- Closes the central pod of a small quadcopter, hides the motor leads and keeps four motors from climbing out of their cups.
- All sizes from the centre line and the plane of the feet (z = 0).
- It sits on a flat deck at z 20.5: a pod of radius 19.7, and four arms on the diagonals, about 8 mm wide where they leave the pod and 5.6 mm at the cups. The cups are 8.3 mm across, at radius 32.5.
- Motor cans: 6 mm across, top at z 24.4, with a 0.8 mm shaft.
- Two 1.4 mm thread-forming screws come from below, through spokes 4.9 mm wide, at radius 21.6, at 90 and 270 degrees, up to z 23.4.
- A 5 mm lamp on the centre line, tip at z 28.2, must show.
- Thin sensor leads enter at 0 and 180 degrees, below the deck, in channels open at the top of the spokes.
- Propeller hubs start at z 26.4; blades sweep down to z 28.0 beyond radius 14.5.
- The motors at 45 and 225 degrees take clockwise propellers; show which.
- Thinnest wall the maker fills: 1.0 mm. 300,000 a year.

One moulding can do all three jobs if it has the plan of the deck: a shallow cap with four hollow arms, each ending in a round cap over a motor. I use ABS with a 1.0 mm wall. The flat lower edge makes a simple parting line for a two-plate mould.

The caps hold the motors. Inside, each starts with 0.13 mm of play round the can and narrows onto its top, which steadies it. The roof lies 0.2 mm above the can, so a motor can't leave its cup. A 3.4 mm hole clears the shaft. Outside, the cap ends at z 25.6, which leaves 0.8 mm under the hub and about 2.4 mm under the blades.

Lobes 4.4 mm wide give the two screws 1.1 mm pilots, and the lobes at 0 and 180 degrees are hollow for the sensor leads. The lamp's hole is 5.4 mm. A raised dot marks the two clockwise arms. Twenty low rays decorate the crown.

The 1.0 mm that the maker fills sets three sizes in the lobes and the arms. The pilots are 3.4 mm deep, which leaves a roof of 1.0 mm over them and 0.5 mm past the screw's tip; at 3.6 mm the roof would be 0.8 mm. The tunnels end at radius 21.6, where the lobes' round ends begin, and keep 1.0 mm all round; at radius 22.5 their outer corners would leave about 0.7 mm. The arms' sides are 1.15 mm thick, measured across the arm, because the wall thins where they flare toward the pod: 1.0 mm across would leave about 0.92 mm there, and 1.15 mm keeps at least 1.0 mm.

The model, in FreeCAD:

```python
"""Pod cover."""

import FreeCAD as App
import Part
from FreeCAD import Vector
from math import cos, radians, sin, tan

COVER_WALL = 1.0
DRAFT = 1.0
AXES = (0, 90, 180, 270)  # lobes: sensor leads at 0 and 180, screws at 90 and 270
DIAGONALS = (45, 135, 225, 315)  # arms and motors
ROTOR_SPACING = 46
ROTOR_R = ROTOR_SPACING / 2 / cos(radians(45))
DECK = 20.5  # top of pod, arms and cups; the cover sits here
BELOW = 0.5  # bodies start this far below the deck; the skin is then trimmed at the deck
PILOT_D = 1.1
PILOT_DEPTH, LEAD_IN = 3.4, 0.3  # leaves a roof of 1.0 under the lobe's top
POD_R = 19.7
ARM_ROWS = [(13, 14), (17, 10), (21, 7), (25, 5.8), (30, 5.6)]  # radius, width
ARM_CORNER = 1.7
ARM_SIDE_EXTRA = 0.15  # more wall at the arms' sides, which their flare toward the pod thins
CUP_D = 8.3
COVER_SCREW_R = 21.6
COVER_LINE = [(0, 27), (12.8, 25), (14.2, 24.9), (17.6, 23.6), (POD_R, 21.4)]
COVER_ARM_TOP, COVER_ARM_SLOPE = 25.1, 4  # at the first row; degrees down toward the cap
CAP_TOP, CAP_HOLE_D = 25.6, 3.4
CAP_PLAY = 0.15  # 0.5 below its mouth, where the cut starts; the bore narrows onto the motor's top and steadies it
BEAD_R, BEAD_W = 13.5, 1.4
RAYS, RAY_H, RAY_START, RAY_END = 20, 0.3, 3.6, 12.4
SPINE_W, SPINE_FROM, SPINE_TO, SPINE_H = 2.2, 16.5, 27, 0.4
LOBE_W, LOBE_TOP = 4.4, 24.9
MARK_D, MARK_H, MARK_R = 1.4, 0.4, 25  # a raised dot on each clockwise propeller, and on the arm that takes it
MOTOR_D, MOTOR_L, MOTOR_Z = 6, 15, 9.4
LAMP_D = 5
ORIGIN, Z = Vector(0, 0, 0), Vector(0, 0, 1)


def lean(height, angle=DRAFT):
    """How far a drafted wall leans over a height."""
    return height * tan(radians(angle))


def polar(radius, angle, z=0):
    return Vector(radius * cos(radians(angle)), radius * sin(radians(angle)), z)


def turned(shape, angles):
    return [shape.rotated(ORIGIN, Z, angle) for angle in angles]


def flank(half, bottom, top, corner, draft=DRAFT):
    """Half an outline, as (across, z): a drafted wall's foot, then the start, middle and end of the rounding above it."""
    across = half - lean(top - bottom, draft) - corner * tan(radians(45 - draft / 2))
    return [(half, bottom)] + [(across + corner * cos(radians(a)), top - corner + corner * sin(radians(a)))
                               for a in (draft, 45 + draft / 2, 90)]


def section(x, side):
    """A closed wire across the X axis, with the same flank on both sides."""
    r = [Vector(x, y, z) for y, z in side]
    l = [Vector(x, -y, z) for y, z in side]
    edges = [
        Part.LineSegment(l[0], r[0]),
        Part.LineSegment(r[0], r[1]),
        Part.Arc(r[1], r[2], r[3]),
        Part.LineSegment(r[3], l[3]),
        Part.Arc(l[3], l[2], l[1]),
        Part.LineSegment(l[1], l[0]),
    ]
    return Part.Wire([edge.toShape() for edge in edges])


def spun(side, angle=360):
    """A flank revolved about Z, from the X axis."""
    foot, start, middle, end = [Vector(x, 0, z) for x, z in side]
    low, high = Vector(0, 0, foot.z), Vector(0, 0, end.z)
    edges = [
        Part.LineSegment(low, foot),
        Part.LineSegment(foot, start),
        Part.Arc(start, middle, end),
        Part.LineSegment(end, high),
        Part.LineSegment(high, low),
    ]
    return Part.Face(Part.Wire([edge.toShape() for edge in edges])).revolve(ORIGIN, Z, angle)


def slot(length, width, height, draft, corner):
    """A drafted slot along X with a rounded top edge; the length is between the centres of its ends."""
    side = flank(width / 2, 0, height, corner, draft)
    bar = Part.Face(section(-length / 2, side)).extrude(Vector(length, 0, 0))
    end = spun(side, 180).rotated(ORIGIN, Z, -90).translated(Vector(length / 2, 0, 0))
    return bar.multiFuse(turned(end, (0, 180))).removeSplitter()


def rib(r0, r1, width, top, bottom, draft=DRAFT):
    """A radial bar along X that narrows downward from its top, or widens if the draft is negative."""
    low = width / 2 - lean(top - bottom, draft)
    points = [(-low, bottom), (low, bottom), (width / 2, top), (-width / 2, top), (-low, bottom)]
    profile = Part.makePolygon([Vector(r0, y, z) for y, z in points])
    return Part.Face(profile).extrude(Vector(r1 - r0, 0, 0))


def pilot(depth=PILOT_DEPTH):
    """A blind hole for a thread-forming screw, from z = 0 upward."""
    points = [(0, 0), (PILOT_D / 2 + 0.2, 0), (PILOT_D / 2, LEAD_IN), (PILOT_D / 2 - lean(depth, DRAFT / 2), depth), (0, depth), (0, 0)]
    profile = Part.makePolygon([Vector(x, 0, z) for x, z in points])
    return Part.Face(profile).revolve(ORIGIN, Z, 360)


def cover_arm_top(radius):
    return COVER_ARM_TOP - lean(radius - ARM_ROWS[0][0], COVER_ARM_SLOPE)


def arm_body(inset=0.0):
    """An arm along X, lofted from the pod to the cup. With inset, its hollow."""
    rows = []
    for radius, width in ARM_ROWS:
        half = width / 2 - inset - ARM_SIDE_EXTRA * bool(inset)
        near = half + lean(BELOW, 2 * DRAFT)
        rows.append(section(radius, flank(near, DECK - BELOW, cover_arm_top(radius) - inset, ARM_CORNER - inset, 2 * DRAFT)))
    return Part.makeLoft(rows, True, False, False, 8)


def cover_body(inset=0.0):
    """The cover as a solid: shell, arms and motor caps. With inset, its hollow."""
    crown, bead_in, bead_out, shoulder, edge = COVER_LINE
    base = DECK - BELOW
    if inset:
        top = MOTOR_Z + MOTOR_L + 0.2
        cap = Part.makeCone(MOTOR_D / 2 + CAP_PLAY, MOTOR_D / 2 - 0.02, top - base, Vector(0, 0, base))
    else:
        cap = spun(flank(CUP_D / 2 + lean(BELOW), base, CAP_TOP, 0.6))
    cap.translate(Vector(ROTOR_R, 0, 0))

    start = Vector(bead_out[0], 0, bead_out[1] - inset)
    middle = Vector(shoulder[0] - 0.6 * inset, 0, shoulder[1] - 0.8 * inset)
    end = Vector(edge[0] - inset, 0, edge[1] - 0.3 * inset)
    arc = Part.Arc(start, middle, end).toShape()
    line = Part.makePolygon([
        end,
        Vector(POD_R - inset, 0, base),
        Vector(0, 0, base),
        Vector(0, 0, crown[1] - inset),
        Vector(bead_in[0], 0, bead_in[1] - inset),
        start,
    ])
    profile = Part.Face(Part.Wire([arc] + line.Edges))
    # The shell's seam lies under an arm
    shell = profile.rotated(ORIGIN, Z, DIAGONALS[0]).revolve(ORIGIN, Z, 360)
    return shell.multiFuse(turned(arm_body(inset), DIAGONALS) + turned(cap, DIAGONALS))


def cover_skin():
    """The cover's outside: screw lobes, a spine on each arm, the bead, the sunburst and the propellers' marks."""
    crown, bead_in = COVER_LINE[:2]
    top_at = lambda r: crown[1] + (bead_in[1] - crown[1]) * r / bead_in[0]

    lobe = slot(6, LOBE_W + 2 * lean(BELOW, 2 * DRAFT), LOBE_TOP - DECK + BELOW, 2 * DRAFT, 1.2)
    lobe.translate(Vector(COVER_SCREW_R - 3, 0, DECK - BELOW))

    spine = slot(SPINE_TO - SPINE_FROM - SPINE_W, SPINE_W, SPINE_H + 0.4, 2 * COVER_ARM_SLOPE, SPINE_H - 0.1)
    middle = (SPINE_FROM + SPINE_TO) / 2
    place = App.Placement(Vector(middle, 0, cover_arm_top(middle) - 0.4), App.Rotation(Vector(0, 1, 0), COVER_ARM_SLOPE))
    spine = spine.transformed(place.toMatrix())

    bead = Part.makeTorus(BEAD_R, BEAD_W / 2, Vector(0, 0, bead_in[1]))

    points = [(RAY_START, top_at(RAY_START) - RAY_H), (RAY_END, top_at(RAY_END) - RAY_H), (RAY_END, top_at(RAY_END) + RAY_H),
              (RAY_START, top_at(RAY_START) + RAY_H), (RAY_START, top_at(RAY_START) - RAY_H)]
    profile = Part.Face(Part.makePolygon([Vector(x, 0, z) for x, z in points]))
    ray = profile.rotated(ORIGIN, Z, 90 / RAYS).revolve(ORIGIN, Z, 180 / RAYS)

    marks = [Part.makeCone(MARK_D / 2 + MARK_H / 2, MARK_D / 2, SPINE_H + MARK_H, polar(MARK_R, angle, cover_arm_top(MARK_R)))
             for angle in DIAGONALS[::2]]

    cover = cover_body()
    for added in (
        turned(lobe, AXES),
        turned(spine, DIAGONALS),
        [bead],
        turned(ray, [360 / RAYS * i for i in range(RAYS)]),
        marks,
    ):
        cover = cover.multiFuse(added)
    return cover.cut(Part.makeBox(80, 80, 2, Vector(-40, -40, DECK - 2)))


def cover_room():
    """The cover's hollow, with tunnels for the sensor leads and pilots for its screws."""
    added = []
    # The leads' tunnels end where the lobes' round ends begin
    for angles, end in ((AXES[::2], COVER_SCREW_R), (AXES[1::2], COVER_SCREW_R - PILOT_D / 2 - COVER_WALL - 0.1)):
        tunnel = rib(POD_R - 5, end, LOBE_W - 2 * COVER_WALL - 0.3, LOBE_TOP - COVER_WALL - 0.2, DECK - 0.5, -DRAFT)
        added += turned(tunnel, angles)
    added += [pilot().translated(polar(COVER_SCREW_R, angle, DECK)) for angle in AXES[1::2]]
    return cover_body(COVER_WALL).multiFuse(added)


def cover_holes():
    """For the lamp and the four shafts."""
    holes = [Part.makeCylinder(LAMP_D / 2 + 0.2, 10, Vector(0, 0, DECK + COVER_WALL))]
    for angle in DIAGONALS:
        holes.append(Part.makeCylinder(CAP_HOLE_D / 2, 10, polar(ROTOR_R, angle, DECK + COVER_WALL)))
    return Part.makeCompound(holes)


result = cover_skin().cut(cover_room()).cut(cover_holes())
Part.show(result)
```
